This part carries a 90 × 130 mm circuit board and its cover on the flat outer side of a powered prosthetic shank, 5 a year. From the knee axis (x forward, z up, mm), the board centres on (-14, -185), 19 off the shank, with screws 81 × 121 apart; the cover, 110 wide from z = -92 to -260 and narrowing to the shank's end at -300, has screws at x = -63 and 35 (z = -103 and -185) and at (-54, -268) and (18, -268), 8 off the shank. The shank has M3 threads at (-37, -102), (21, -258), (-16.5, -272.5), (-13, -282) and (7, -282); 28 × 40 heat faces at (-2, -156) and (-2, -214), two power resistors round (-21, -113) and 14 mm pin heads at (-50, -111) and (47, -249) must reach through, as must motor leads near (21, -103) and (-50, -149), which are tied down just below.

The heat goes straight into the shank, so the tray only has to locate things and insulate. I print it in ABS, flat on its back with the posts upward, so it needs no supports.

The plate is 1.6 mm thick and follows the cover's outline. Ten posts of 8 mm diameter stand on it: four rise 17.4 mm to the board and six rise 6.4 mm to the cover's screws. Each has a 4 mm hole, 5.5 mm deep, for a heat-set M3 insert, because threads cut in ABS would wear out with repeated opening. The shorter posts with the plate give 8 mm of depth, enough for that hole.

Openings of 31 × 43 mm let the amplifiers' heat faces touch the shank, and another frees the resistors. Round cut-outs of 8 mm radius clear the pin heads. Two ports pass the motor leads, with a pair of 3.2 mm holes below each for a cable tie, so a pull stops at the tray.

The model, in FreeCAD:

```python
"""Electronics tray."""

import math
import FreeCAD as App
import Part
from FreeCAD import Vector

INWARD = Vector(0, 1, 0)
SIDES = (-1, 1)
NUT_PIVOT, ANKLE_TOP = (47, -249), (-50, -111)
PIN_HEAD_D = 14
REAR = -22
FRONT = 16
FRAME_HALF = 26
FRAME_END = -300
FRAME_MID = (REAR + FRONT) / 2
DUMPS, DUMP, DUMP_HOLE = [(-26, -121.5), (-26, -104.5)], (21, 16, 5), 5.3  # the brake resistors, TO-247, on the ankle drive's outer lug
BOARD_Z = -185
AMPLIFIER_X = -2
AMPLIFIERS = (29, -29)
TAB_SCREWS = [(FRAME_MID + s * 10, -282) for s in SIDES]
TRAY_SCREWS = [(-37, -102), (21, -258), (FRAME_MID - 13.5, -272.5)]
BOX_X = -14
BOX_HALF = 55
BOX_TOP = -92
BOX_END = -260
TRAY_T = 1.6
TRAY_FACE = -FRAME_HALF - TRAY_T
SKIRT_REAR = -63
SKIRT_FRONT = 26
SKIRT_END = -278
BOARD_Y = -45
BOARD_SCREWS = [(a * 40.5, b * 60.5) for a in SIDES for b in SIDES]
POST_TOP = -34
BOSS_D = 8
FLANK_SCREWS = [(BOX_X + s * 49, z) for z in (-103, BOARD_Z) for s in SIDES]
BOX_SCREWS = [*FLANK_SCREWS, (-54, -268), (18, -268)]
SPREADER = (28, 40)
KNEE_TIE, ANKLE_TIE = TRAY_TIES = (21, -116), (-50, -168)  # where the drives' leads are tied to the tray
TRAY_PORTS = [(KNEE_TIE[0], -103, 9, 13), (ANKLE_TIE[0], -149, 16, 24)]  # x, z, width and height
BUNDLE = (6, 3.6)
TIE_T = 1


def oblong(x0, z0, x1, z1, r):
    """A block as thick as the tray, with its corners rounded in the side view."""
    box = Part.makeBox(x1 - x0, TRAY_T, z1 - z0, Vector(x0, TRAY_FACE, z0))
    return box.makeFillet(r, [e for e in box.Edges if e.BoundBox.YLength > TRAY_T / 2])


def window(x, z, wide, high):
    return oblong(x - wide / 2, z - high / 2, x + wide / 2, z + high / 2, 2)


def rod(x, z, d, y, length):
    """A cylinder that runs inward from y."""
    return Part.makeCylinder(d / 2, length, Vector(x, y, z), INWARD)


board_posts = [(BOX_X + x, BOARD_Z + z) for x, z in BOARD_SCREWS]
dumps = (Vector(*DUMPS[0], 0) + Vector(*DUMPS[1], 0)) * 0.5

tray = oblong(BOX_X - BOX_HALF, BOX_END, BOX_X + BOX_HALF, BOX_TOP, 2.5).multiFuse([
    oblong(SKIRT_REAR, SKIRT_END, SKIRT_FRONT, BOARD_Z, 3),
    oblong(REAR, FRAME_END, FRONT, BOARD_Z, 3),
]).removeSplitter()

openings = [rod(x, z, PIN_HEAD_D + 2, TRAY_FACE, TRAY_T) for x, z in (ANKLE_TOP, NUT_PIVOT)]
openings += [window(AMPLIFIER_X, BOARD_Z + z, SPREADER[0] + 3, SPREADER[1] + 3) for z in AMPLIFIERS]
for x, z, wide, high in [*TRAY_PORTS, (dumps.x - DUMP_HOLE + DUMP[0] / 2, dumps.y, DUMP[0] + 2, math.dist(*DUMPS) + DUMP[1] + 2)]:
    openings.append(window(x, z, wide, high))
openings += [rod(x + s * (BUNDLE[0] + TIE_T) / 2, z, 3.2, TRAY_FACE, TRAY_T) for x, z in TRAY_TIES for s in SIDES]
tray = tray.cut(openings)

bosses = []
holes = []
for places, top in ((BOX_SCREWS, POST_TOP), (board_posts, BOARD_Y)):
    bosses += [rod(x, z, BOSS_D, top, TRAY_FACE - top) for x, z in places]
    holes += [rod(x, z, 4, top, 5.5) for x, z in places]  # for heat-set inserts
holes += [rod(x, z, 3.4, TRAY_FACE, TRAY_T) for x, z in TRAY_SCREWS + TAB_SCREWS]
tray = tray.multiFuse(bosses).removeSplitter().cut(holes)

result = tray.removeSplitter()
Part.show(result)
```
